This carriage carries a patient's arm trough outside a housing and is pushed from inside it. Datum, at home: x rearward from the housing's front face, y from the drive axis, z from the guide blocks' tops.

- Four guide blocks at x 83 and 177, y ±50; M3 threads on 20 mm squares, 3.5 deep.
- Wall opening: y ±66.5, z up to 11. Travel: 50 mm forward.
- Trough: M5 screws at x −113 and −73, y 15 and 135; pilot 23.2 × 35.2, corners R6, at (−93, 45).
- Keep clear: nut and its bracket from x 82 rearward, y ±23; behind them the bearing block's screw heads, y ±29.3, and the motor mount, y ±28, to the rear end; guide bar, x 103–146, y 36–64.
- Screwed on: thrust bridge, M5 (158.4, ±50); stop, M4 (75, ±14); flag, M3 (66, −36 and −50); sensor stud, M4 (141, −81).

Load: 50 N at (−93, 112), thrust 120 N. Skin touches it; nothing may trap fingers at the wall. 20 a year.

Everything mounts on one level, so the carriage is a flat aluminium plate: laser-cut, then faced underneath to 9.5 mm so that the four blocks sit true. That leaves 1.5 mm below the top of the wall opening.

The nut and motor mount stand in its plane, which makes it a fork. The slot is 62 mm wide, 1.7 mm clear of the bearing block's screw heads on each side, and starts 2 mm ahead of the nut. The far arm steps outward round the guide bar and keeps 18 mm of width there.

Where it passes the wall the plate is plain and 130 mm wide, so no shoulder closes on a finger. The head is 60 mm wide, with a gusset on the far side that stays over 36 mm from the wall at home.

Laser-cut and faced, the plate's edges would be square and sharp against the skin, so both faces have a 0.3 mm edge break all round, cut after the facing.

The patient's arm bends it most where it rounds the guide bar. The rear block on that side holds it down with 50 × 176/94 × 1.62 = 152 N, 75 mm away: 42 MPa in 18 × 9.5 mm of section, low for this alloy. Counterbores leave 5 mm under the block screws' heads, so M3 × 8 screws engage 3 mm without bottoming.

The part in build123d (millimetres):

```python
"""Carriage."""

import functools
from build123d import *

CLEAR = {3: 3.4, 4: 4.5, 5: 5.5, 6: 6.6}
COUNTERBORE = {3: 6}
SKIM = 0.5
EDGE_BREAK = 0.3  # on both faces, all round, where the patient's skin meets them; cut after the facing
BACK_X = 65
HOME_GAP = 28  # to the housing; with the buffer squeezed, the 25 of ISO 13854 are left for a finger
ARM_X = -HOME_GAP - BACK_X
TROUGH_SCREWS = [(x, y) for x in (-20, 20) for y in (15, 135)]
SADDLE_W, SADDLE_NEAR, SADDLE_FAR = 60, -40, 165  # the head of the carriage, on which the trough's sole lies
KEY_Y = 45
KEY = (24, 36)
KEY_R = 6
STROKE = 50
OVERRUN = 2
RAIL_Y = 50
BLOCK_PITCH = 20
BLOCK_GRIP = 5
BLOCKS = [(x, y) for y in (-RAIL_Y, RAIL_Y) for x in (83, 177)]
NUT_L = 31
FLANGE_T = 10
BRACKET_X = 88
BRACKET_T = 15
BRACKET_REAR = BRACKET_X + BRACKET_T
CARRIAGE_T = 10 - SKIM
CARRIAGE_W = 130
CARRIAGE_FRONT = ARM_X - SADDLE_W / 2
CARRIAGE_REAR = 194
GAP_W = 62
CROTCH = BRACKET_REAR - (NUT_L - FLANGE_T) - 2
GUIDE_REAR = 146
GUIDE_W = 28
CELL_L = 40
M6_NUT = 5.2
CELL_X = BRACKET_REAR + M6_NUT
BRIDGE_X = CELL_X + CELL_L + M6_NUT
BRIDGE_T = 10
BRIDGE_SCREWS = [(BRIDGE_X + BRIDGE_T / 2, y) for y in (-RAIL_Y, RAIL_Y)]
DOG_X = 75
DOG_T = 8
DOG_PITCH = 28
BUFFER_L = 5
END_STOPS = [(DOG_X - way * (DOG_T + BUFFER_L + OVERRUN) - travel, way) for way, travel in ((1, STROKE), (-1, 0))]
POT_Y = -81
LINK_X = 141
FLAG_X = 66
FLAG_SCREWS = (-36, -50)


def grid(a, b=None):
    """The four corners of a hole pattern."""
    return [(u * a / 2, v * (b or a) / 2) for u in (-1, 1) for v in (-1, 1)]


BLOCK_SCREWS = [(x + u, y + v) for x, y in BLOCKS for u, v in grid(BLOCK_PITCH)]
END_STOP_SCREWS, DOG_SCREWS = ([(x, y * DOG_PITCH / 2) for x in row for y in (-1, 1)] for row in ([x for x, _ in END_STOPS], [DOG_X]))
CARRIAGE_TAPS = {3: [(FLAG_X, y) for y in FLAG_SCREWS], 4: DOG_SCREWS, 5: BRIDGE_SCREWS + [(ARM_X + x, y) for x, y in TROUGH_SCREWS]}


@functools.cache
def make_carriage():
    """A fork that lies on four blocks, and whose far arm steps round the guide bar; its head is the saddle for the trough.

    All that passes through the cover's wall is plain and of one width, and the saddle's gusset stays 36 from that wall: no gap closes on a finger there.
    """
    half, gap, jog = CARRIAGE_W / 2, GAP_W / 2, RAIL_Y + GUIDE_W / 2 + 3
    a, b, saddle, gusset = BRACKET_REAR - 1.5, GUIDE_REAR + 2, CARRIAGE_FRONT + SADDLE_W, 25
    corners = [(CARRIAGE_FRONT, SADDLE_NEAR), (-40, SADDLE_NEAR), (-10, -half), (LINK_X - 7, -half), (LINK_X - 7, POT_Y - 7), (LINK_X + 7, POT_Y - 7), (LINK_X + 12, -half),
               (CARRIAGE_REAR, -half), (CARRIAGE_REAR, -gap), (CROTCH, -gap), (CROTCH, gap), (a, gap), (a, jog), (b, jog), (b, gap), (CARRIAGE_REAR, gap), (CARRIAGE_REAR, half),
               (b + 30, half), (b + 10, jog + 18), (a - 10, jog + 18), (a - 30, half),
               (saddle + gusset, half), (saddle, half + gusset), (saddle, SADDLE_FAR), (CARRIAGE_FRONT, SADDLE_FAR)]
    with BuildPart() as carriage:
        with BuildSketch() as outline:
            Polygon(corners, align=None)
            fillet(outline.vertices(), 3)
            with Locations((ARM_X, KEY_Y)):
                RectangleRounded(*KEY, KEY_R, mode=Mode.SUBTRACT)
            for d, holes in [*CARRIAGE_TAPS.items(), (CLEAR[4], [(LINK_X, POT_Y)])]:
                with Locations(holes):
                    Circle(d / 2, mode=Mode.SUBTRACT)
        extrude(amount=CARRIAGE_T)
        chamfer([e for face in carriage.faces().filter_by(Plane.XY) for e in face.outer_wire().edges()], EDGE_BREAK)
        with Locations([(x, y, CARRIAGE_T) for x, y in BLOCK_SCREWS]):
            CounterBoreHole(CLEAR[3] / 2, COUNTERBORE[3] / 2, CARRIAGE_T - BLOCK_GRIP)
    return carriage.part


result = make_carriage()
```
